The pipette meters by moving this piston through a fixed O-ring. One dial turn moves it 0.8 mm and has to displace 10 µL, within 1%.

Heights count from the O-ring's centre.
- O-ring 3.8 x 1.5, greased, in a 6.6 mm gland. A guide bush with a 4.2 mm bore reaches up to +17.9.
- A plastic head is moulded over the piston's upper end and can grip 5 mm of it. The head's underside is at +38.7 at rest and +20.2 fully down. During assembly the free spring lifts it to +61.3, and the piston must then still stand in the bush.
- The air passage below the ring narrows from 4.9 mm to 4.3 mm at -34, and further below that.

Seal drag is up to about 2 N. The surface meets sample vapour, ethanol and steam at 121 °C. 50,000 are needed yearly.

Displacement sets the diameter: a 4 mm piston sweeps 12.57 mm² x 0.8 mm = 10.05 µL a turn, 0.5% from nominal.

The piston is 57 mm long, of which 5 mm sits in the head. With the spring free its lower end is at +9.3, still 8.6 mm inside the bush, so it finds the seal when assembly goes on. Fully down it reaches -31.8, where the passage is still wider than 4.3 mm.

316 stainless resists the vapours and the steam. The blank is turned, then ground centreless and polished, because the O-ring seals on this surface and any score would leak. Passivation follows.

Both ends have a 0.5 mm chamfer; the lower one leads the piston into the O-ring without cutting it. Near the upper end a groove 1.5 mm wide and 0.4 mm deep fills with plastic when the head is moulded on. It locks the head against seal drag, which a plain ground shaft would leave to shrinkage alone.

CAD program (FreeCAD, mm):

```python
"""Piston, upright. Z = 0 is its lower end, which at rest is 13.3 mm below the O-ring's centre."""

import FreeCAD as App
import Part
from FreeCAD import Vector

PISTON_D = 4
PISTON_L = 57
PISTON_CHAMFER = 0.5
ANCHOR_D = 3.2
ANCHOR = (1.5, 3)

piston = Part.makeCylinder(PISTON_D / 2, PISTON_L)
piston = piston.makeChamfer(PISTON_CHAMFER, [e for e in piston.Edges if isinstance(e.Curve, Part.Circle)])

anchor_base = Vector(0, 0, PISTON_L - ANCHOR[1])
anchor_width = ANCHOR[1] - ANCHOR[0]
groove = Part.makeCylinder(PISTON_D, anchor_width, anchor_base).cut(
    Part.makeCylinder(ANCHOR_D / 2, anchor_width, anchor_base)
)
piston = piston.cut(groove)

result = piston
Part.show(result)
```
